The front of a sheet-metal terminal box has a lip along its top and bottom but nothing up its two ends, so the door's seal has no face there. One upright is needed at each end. Measure from the box's lower front corner, at the end wall's inner face. The lips' free edges are at z = 36 and z = 379, and their sheet is 1.5 mm thick. The seal reaches 33 mm in from the end wall.

A pressed-in door standoff needs a 7.1 mm hole, 18 mm from the end wall at z = 207.5. The front is 1,050 mm long, and at least 900 of it must stay open for wiring. The only load is the seal's squeeze. That makes 80 a year.

The seal needs one continuous flat face, so the upright must lie flush with the lips. I take the same 1.5 mm DC01 sheet, laser cut to a plain rectangle and welded in between them.

Its height is 343 mm, the full distance from lip to lip. Its width is 50 mm: the seal needs 33, and the other 17 stiffen the edge and allow for a door set slightly to one side. Two uprights leave 950 mm of the front open.

The 7.1 mm hole sits 18 mm from the end wall, level with the middle of the upright's height. There the standoff holds the door halfway between the lips. No fold is needed, as the end wall and both lips support the sheet on three sides. It is coated with the box.

The part in build123d (millimetres):

```python
"""Box jamb. Welded flush between the shell's lips, so that the gasket has a face all round. Origin: at its standoff, on the front face. Drawn lying flat: its height runs along y, and the end wall is at x = 18."""

from build123d import *

THIN = 1.5
BOX_H = 415
BOX_LIP = 36
DOOR_INSET = 18
JAMB_W = 50
JAMB_H = BOX_H - 2 * BOX_LIP
STANDOFF_D = 7.1
ON_FLOOR = (Align.CENTER, Align.CENTER, Align.MIN)

with BuildPart() as jamb:
    with Locations((DOOR_INSET - JAMB_W / 2, 0, 0)):
        Box(JAMB_W, JAMB_H, THIN, align=ON_FLOOR)
    Hole(STANDOFF_D / 2)

result = jamb.part
```
